- Hangs from a hinged lid and is caught by a sprung bolt, so that the lid stays locked over a spinning rotor.
- Datum: the bolt's axis, which runs sideways. Heights are from it.
- Lid: a slot 3.2 mm wide and 20 long, from height 20 to a flat ceiling at 35, crossed by a 6 mm pin at 29.
- Hinge: 46 mm behind the bolt, at height 33. The hook swings in from the front and above.
- Bolt: 3 mm thick, underside 4 mm below its axis. Its ramp is first met at height 5.6, and the hook must push it back there. The lock can be set 2.5 mm forward or back.
- Deck and housing: a slot 6 mm wide, from 21 in front of the bolt to 15 behind, at heights 10 to 17.
- Lid switch: a 3 mm button under the bolt, to be held down at 9 below the axis.
- Load: 100 N at the lid's front edge gives 100 x 289/46 = 628 N upward.
- 2,000 a year; spills.

This is a flat link, laser-cut from 3 mm stainless 304, because every working edge lies in one plane. Only the pin hole is drilled, to 6.05 mm.

- The flat top sits 0.15 mm under the slot's ceiling. On a 17 mm wide link that limits tilt to 0.15/8.5 rad, or 1°, so one pin is enough.
- At the bottom a toe reaches 20 mm behind the bolt's middle. The hook arrives on an arc: with the lid still 19° open, the corner of a straight link would be 3 mm in front of the bolt's middle and jam on its side. The toe lands on the ramp.
- The window is 10 mm wide and leaves 1 mm beside the bolt at either end of its adjustment.
- Its sill slopes 8°, so shifting the lock sets the gap under the bolt, 0.15 mm as drawn.
- The strip below is about 4.6 mm deep. As a beam across the window it sees 628 x (10/4 - 3/8)/10.6 = 126 MPa.
- The lower edge, 9 mm below the bolt's axis, works the switch.

The part in CadQuery (millimetres):

```python
"""Lid hook. A flat link that hangs on a pin in the lid; the origin lies on the bolt's axis, in its inner face.
Its toe meets the bolt's ramp as it swings in. The sill slopes, so that shifting the lock along its slots sets the gap under the bolt."""

from math import radians, tan
import cadquery as cq

lid_z = 206
lock_z = 186
hook_t = 3
hook_pin_z = 215
hook_depth = 15
bolt_t = 3
bolt_low = -4
hook_w = 17
hook_low = -9
hook_toe = 20
hook_hole = 6.05
sill_gap = 0.15
sill_slope = 8

half, top = hook_w / 2, lid_z + hook_depth - 0.15 - lock_z
sill = lambda y: (y, bolt_low - sill_gap + (y - bolt_t / 2) * tan(radians(sill_slope)))

window = cq.Workplane("YZ").polyline([sill(-5), sill(5), (5, 8.5), (-5, 8.5)]).close().extrude(hook_t)
pin_hole = cq.Workplane("YZ").center(0, hook_pin_z - lock_z).circle(hook_hole / 2).extrude(hook_t)

result = (
    cq.Workplane("YZ")
    .polyline([(-half, hook_low), (hook_toe, hook_low), (hook_toe, hook_low + 4), (half, 4), (half, top), (-half, top)])
    .close()
    .extrude(hook_t)
    .edges("|X and <Y and <Z")
    .fillet(4)
    .cut(window)
    .cut(pin_hole)
)
```
